This part closes one side of the gear chamber in an orbital weld head. Sizes run from the tube axis (y across, z up) and the electrode plane (x along the tube).

- Meets the housing at x = 7.4; an earthed plate lies on it at x = 14, and a jaw swings past above z = -11.
- Lets a 102 mm tube in from above and a shield of 62 mm radius turn inside.
- Backs a guide ring, radius 65 to 83, at x = 8.4, and eight 3.8 mm springs at radius 74.5, ±16, 48, 80 and 112° from straight down, at x = 11.3.
- Holds that ring by five M2.5 PEEK screws, from x = 3.4 to 13.4, at radius 74.5, 0, ±64 and ±121° from straight down.
- Supports 6 mm gear pins ending at x = 12.3: (0, -111), (±44.6, -105), (±64.5, -73.8). Gear tip radii are 21, 26 and 13; gears and bushes reach x = 10.5.
- Passes M4 screws at (±87, -60), (±54, -139) and 4 mm dowels at (±87, -76).
- Holds a 14 mm reed sensor at radius 82, 57° round.
- Clears a 68 mm wide block below z = -150.
- Gears see 10 kV pulses. 150 a year.

Live gears on one side and an earthed plate on the other call for an insulator that also holds pins in line. I mill it from phenolic laminate, 6.6 mm thick. A mould would not pay at 150 a year.

The race's seat, pin holes and dowel holes are cut in one set-up, because the gears' centres depend on them. The pockets over the gears go to x = 10.6 and leave 1.6 mm under the lead's groove. The pin holes stop at x = 12.5, so 1.5 mm of laminate still parts each pin from the plate; that is the thinnest place. The five holes for the ring's screws are tapped M2.5 right through, so those screws must stay PEEK: steel ones would end 0.6 mm from earthed metal.

The throat is 103.6 mm wide and the bore 62.5 mm in radius. Ten countersunk M3 screws round the edge close the joint, with their heads below the outer face so that the plate lies flat. The sensor lies in a 3 mm deep bed, and its lead leaves by a 1.8 mm groove that steers clear of the pins. Above z = -11 the face is 0.2 mm lower for the jaw.

The part in CadQuery (millimetres):

```python
"""Cover."""

from math import cos, dist, radians, sin, sqrt, tan
import cadquery as cq

CLEARANCE = {2.5: 2.9, 3: 3.4, 4: 4.5, 5: 5.5, 6: 6.6, 8: 9}
LEAD_IN = 0.3
CORNER = 3.5  # inside radius of milled outlines
PIN_SLIP = 0.02
PIN_RUN = 0.03


def polar(radius, angle):
    """(y, z) at an angle from straight down, positive toward +y."""
    return radius * sin(radians(angle)), -radius * cos(radians(angle))


def mirrored(points):
    return [(side * y, *rest) for y, *rest in points for side in (1, -1)]


def meet(a, ra, b, rb):
    """The point ra from a and rb from b, right of the way from a to b."""
    d = dist(a, b)
    along = (ra**2 - rb**2 + d**2) / (2 * d)
    off, u, v = sqrt(ra**2 - along**2), (b[0] - a[0]) / d, (b[1] - a[1]) / d
    return a[0] + along * u + off * v, a[1] + along * v - off * u


BODY_HALF = 14
HALF_WIDTH, NOSE_R, BODY_R = 96, 108, 107
HIP_Z, FOOT_Z, FOOT_HALF = -92, -166, 44
HORN_Z = 80
SPLIT_X = 7.4  # seam between housing and cover
FRAME_SCREWS = mirrored([(87, -60), (54, -139)])
FRAME_DOWELS, DOWEL = mirrored([(87, -76)]), 4
COVER_SCREWS = mirrored([(62, 74), (86, 44), (89, -36), (84, -92), (40, -144)])
JAW_PLAY = 0.2  # between the body and each jaw with its collet and catch
NOTCH_Z = -11
MODULE = 1
ROTOR_TEETH, PINION_TEETH, IDLER_TEETH, CENTRE_TEETH = 172, 24, 50, 40
PINION_ANGLE = 41.15  # both branches are in time, and further apart than the rotor's opening
CENTRE = (0, -111)
PINION = polar(MODULE * (ROTOR_TEETH + PINION_TEETH) / 2, PINION_ANGLE)
IDLER = meet(CENTRE, MODULE * (CENTRE_TEETH + IDLER_TEETH) / 2, PINION, MODULE * (PINION_TEETH + IDLER_TEETH) / 2)
GEARS = [(CENTRE, CENTRE_TEETH), *[(at, IDLER_TEETH) for at in mirrored([IDLER])], *[(at, PINION_TEETH) for at in mirrored([PINION])]]
GEAR_ROOM = 0.6  # round the tips of all teeth
ROOF_X = 10.6
GEAR_PIN, GEAR_PIN_L, GEAR_PIN_X = 6, 24, -11.7
ROTOR_BORE_R = 62
ROTOR_ROOT_R = MODULE * (ROTOR_TEETH / 2 - 1.25)
OPENING_ANGLE = 18 * 360 / ROTOR_TEETH  # the rotor ends in a tooth gap
THROAT_HALF = ROTOR_ROOT_R * sin(radians(OPENING_ANGLE))
CHAMBER_R = ROTOR_BORE_R + 0.5
TRACK_R = 74.5
TRACK_X = 3
HOME_R = 82
MAGNET_ANGLE = 60
SENSOR_ANGLE = MAGNET_ANGLE - 3
SENSOR = polar(HOME_R, SENSOR_ANGLE)
HOME_LEAD_Y, HOME_WAY_W, HOME_WAY_DEPTH, HOME_BEND_R = 12.8, 3.5, 1.8, 20
HOME_KNEE = (HOME_LEAD_Y, SENSOR[1] - (SENSOR[0] - HOME_LEAD_Y) * tan(radians(SENSOR_ANGLE)))  # the lead leaves along the reed, and turns down here
RACE_R0 = 65
RACE_R1 = 83
RACE_X = 8.4
BALL_D = 4
SPRING_D = 3.8
SPRING_WIRE = 0.5
SPRING_FITTED = 4.9
SPRING_X = TRACK_X + BALL_D / 2 + sqrt((BALL_D / 2) ** 2 - (SPRING_D / 2 - SPRING_WIRE) ** 2)  # each ball nests in its spring's end coil
BALLS = mirrored([polar(TRACK_R, angle) for angle in (16, 48, 80, 112)])
RACE_SCREWS = [polar(TRACK_R, angle) for angle in (-121, -64, 0, 64, 121)]
BLOCK_HALF = 34
BLOCK_TOP_Z = -150
BLOCK_PLAY = 0.1  # all round the block in housing and cover, as its dowels alone place it


def across(x):
    return cq.Workplane("YZ", origin=(x, 0, 0))


def seat(x, at, d, depth):
    """A hole with a lead-in."""
    return (
        cq.Workplane("XY", origin=(x, *at))
        .polyline([(0, 0), (0, d / 2 + LEAD_IN), (LEAD_IN, d / 2), (depth, d / 2), (depth, 0)])
        .close()
        .revolve(360, (0, 0), (1, 0))
    )


def tip_radius(teeth):
    return MODULE * (teeth / 2 + 1)


def body():
    thickness = BODY_HALF - SPLIT_X
    horn_y = sqrt(BODY_R**2 - HORN_Z**2)
    shoulder_z = sqrt(BODY_R**2 - HALF_WIDTH**2)
    plate = (
        across(SPLIT_X)
        .moveTo(horn_y, HORN_Z)
        .threePointArc(polar(BODY_R, 125), (HALF_WIDTH, shoulder_z))
        .lineTo(HALF_WIDTH, HIP_Z)
        .lineTo(FOOT_HALF, FOOT_Z)
        .lineTo(-FOOT_HALF, FOOT_Z)
        .lineTo(-HALF_WIDTH, HIP_Z)
        .lineTo(-HALF_WIDTH, shoulder_z)
        .threePointArc(polar(BODY_R, -125), (-horn_y, HORN_Z))
        .close()
        .extrude(thickness)
    )
    plate = plate.edges("|X").edges(">>Z[-2]").fillet(40)  # shoulders
    plate = plate.edges("|X").edges(">>Z[1]").fillet(10)  # hips
    plate = plate.edges("|X").edges("<Z").fillet(6)  # feet
    block = (
        across(SPLIT_X)
        .center(0, FOOT_Z)
        .rect(2 * (BLOCK_HALF + BLOCK_PLAY), 2 * (BLOCK_TOP_Z + BLOCK_PLAY - FOOT_Z))
        .extrude(thickness)
        .edges("|X")
        .fillet(CORNER)
    )
    chamber = across(SPLIT_X).circle(CHAMBER_R).extrude(thickness)
    throat = across(SPLIT_X).center(0, NOSE_R).rect(2 * THROAT_HALF, 2 * NOSE_R).extrude(thickness)
    return plate.cut(block).cut(chamber).cut(throat)


cover = body()

# seat of the race
cover = cover.cut(across(SPLIT_X).circle(RACE_R1 + PIN_RUN).circle(RACE_R0 - 0.1).extrude(RACE_X - SPLIT_X))

# room for the gears
for at, teeth in GEARS:
    cover = cover.cut(across(SPLIT_X).center(*at).circle(tip_radius(teeth) + GEAR_ROOM).extrude(ROOF_X - SPLIT_X))

# bed of the home sensor
cover = cover.cut(across(BODY_HALF).center(*SENSOR).slot2D(20, 5.2, SENSOR_ANGLE).extrude(-3))

# way of its lead, clear of the gear pins
bend_leg = HOME_BEND_R * tan(radians(90 - SENSOR_ANGLE) / 2)
lead_way = (
    across(BODY_HALF)
    .moveTo(*SENSOR)
    .lineTo(HOME_KNEE[0] + bend_leg * cos(radians(SENSOR_ANGLE)), HOME_KNEE[1] + bend_leg * sin(radians(SENSOR_ANGLE)))
    .tangentArcPoint((HOME_LEAD_Y, HOME_KNEE[1] - bend_leg), relative=False)
    .lineTo(HOME_LEAD_Y, FOOT_Z)
    .offset2D(HOME_WAY_W / 2)
    .extrude(-HOME_WAY_DEPTH)
)
cover = cover.cut(lead_way)

# relief past which the red jaw swings
cover = cover.cut(
    across(BODY_HALF).center(0, (NOTCH_Z + NOSE_R) / 2).rect(2 * NOSE_R, NOSE_R - NOTCH_Z).extrude(-JAW_PLAY)
)

for at, _ in GEARS:
    cover = cover.cut(seat(ROOF_X, at, GEAR_PIN + PIN_SLIP, GEAR_PIN_X + GEAR_PIN_L + 0.2 - ROOF_X))
cover = cover.cut(
    across(RACE_X).pushPoints(BALLS).circle((BALL_D + 0.2) / 2).extrude(SPRING_X + SPRING_FITTED - RACE_X)
)
cover = cover.copyWorkplane(across(BODY_HALF)).pushPoints(RACE_SCREWS).hole(2.5)
cover = cover.copyWorkplane(across(BODY_HALF)).pushPoints(FRAME_SCREWS).hole(CLEARANCE[4])
for at in FRAME_DOWELS:
    cover = cover.cut(seat(SPLIT_X, at, DOWEL + PIN_SLIP, BODY_HALF))

# for ISO 10642 heads
cover = (
    cover.copyWorkplane(across(BODY_HALF))
    .pushPoints(COVER_SCREWS)
    .cskHole(CLEARANCE[3], 2 * (1.12 * 3 + 0.3), 90)
)

result = cover
```
